Between a slewing ring and the flange of a turning deck there is a gap of 58 mm, and this part fills it. Both neighbours have a 194 mm centring bore, at least 3.5 mm deep, and eight M8 bolts on a 210 mm circle that run through from the flange into the ring; the part's left side lies midway between two of them. The part passes through a 234 mm hole, 52 mm above the ring, in a cover that does not turn and is lowered over it. A fixed inductive switch must find a steel mark on its left side, 24 mm above the ring; the switch reaches 5 mm, and its face is 124 mm from the part's axis. It carries 3.1 kN downward, a tilting moment of 530 N m and a peak torque of 233 N m. The warehouse is dry, and 200 are needed a year.

Bolts on 210 mm inside a 234 mm hole nearly settle the diameter. At 228 mm there is 3 mm of air all round and 4.5 mm of metal outside each 9 mm bolt hole. The bore is 186 mm, so the wall is 21 mm thick.

Strength hardly matters: 530 N m on a ring of this size is 0.8 MPa. What counts is that the ends are parallel and the joint stays clamped. The tilt adds 4 × 530 / (8 × 0.21) = 1.3 kN to the worst bolt, well below an M8's preload.

The drum is turned from thick 6061 tube, which wastes less than solid bar and weighs a third of steel. A 3 mm spigot at each end, 0.12 mm smaller than the bores, centres ring and flange; the bolts only clamp. Since an inductive switch sees steel better than aluminium, a radial M8 thread 24 mm up takes a steel cap screw as the zero mark. Its 8 mm head ends 124 − 114 − 8 = 2 mm from the switch; a headless screw would be out of reach.

CAD program (FreeCAD, mm):

```python
"""Turntable drum."""

import math
import FreeCAD as App
import Part
from FreeCAD import Vector

CLEARANCE = {3: 3.4, 4: 4.5, 5: 5.5, 6: 6.6, 8: 9, 10: 11}  # ISO 273, medium
PILOT_PLAY = 0.06
LEAD_IN = 0.5
DECK_TOP = 410
DECK_T = 12
PLATE_Z = 285
PLATE_T = 15
PLATE_TOP = PLATE_Z + PLATE_T
PROX_SPOT = 7
ZERO_Z = 345
RING_H = 28
RING_OUTER_PCD = 210
DRUM_D, DRUM_BORE, DRUM_PILOT, DRUM_SPIGOT = 228, 186, 194, 3
FLANGE_T = 12
FLANGE_TOP = DECK_TOP - DECK_T
DRUM_Z = PLATE_TOP + RING_H
DRUM_H = FLANGE_TOP - FLANGE_T - DRUM_Z


def ring(d, count, start=0):
    turns = [math.radians(start + 360 * k / count) for k in range(count)]
    return [(d / 2 * math.cos(a), d / 2 * math.sin(a)) for a in turns]


def half_section(*corners):
    """Half the section of a round piece, by (diameter, z); a third number chamfers that corner."""
    points = [Vector(c[0] / 2, 0, c[1]) for c in corners]
    outline = []
    for i, (d, z, *edge) in enumerate(corners):
        p = points[i]
        if edge:
            for q in (points[i - 1], points[(i + 1) % len(points)]):
                outline.append(p + (q - p).normalize() * edge[0])
        else:
            outline.append(p)
    return Part.Face(Part.makePolygon(outline + outline[:1]))


DRUM_SCREWS = ring(RING_OUTER_PCD, 8, 22.5)
ZERO_MARK_Z = ZERO_Z + PROX_SPOT - DRUM_Z


def make_turntable_drum():
    pilot = DRUM_PILOT - 2 * PILOT_PLAY
    drum = half_section(
        (DRUM_BORE, -DRUM_SPIGOT), (pilot, -DRUM_SPIGOT, LEAD_IN), (pilot, 0), (DRUM_D, 0), (DRUM_D, DRUM_H), (pilot, DRUM_H), (pilot, DRUM_H + DRUM_SPIGOT, LEAD_IN),
        (DRUM_BORE, DRUM_H + DRUM_SPIGOT)).revolve(Vector(0, 0, 0), Vector(0, 0, 1), 360)
    holes = [Part.makeCylinder(CLEARANCE[8] / 2, DRUM_H, Vector(x, y, 0)) for x, y in DRUM_SCREWS]
    holes.append(Part.makeCylinder(8 / 2, DRUM_D, Vector(0, 0, ZERO_MARK_Z), Vector(0, 1, 0)))  # for the screw that marks zero
    return drum.cut(holes)


result = make_turntable_drum()
Part.show(result)
```
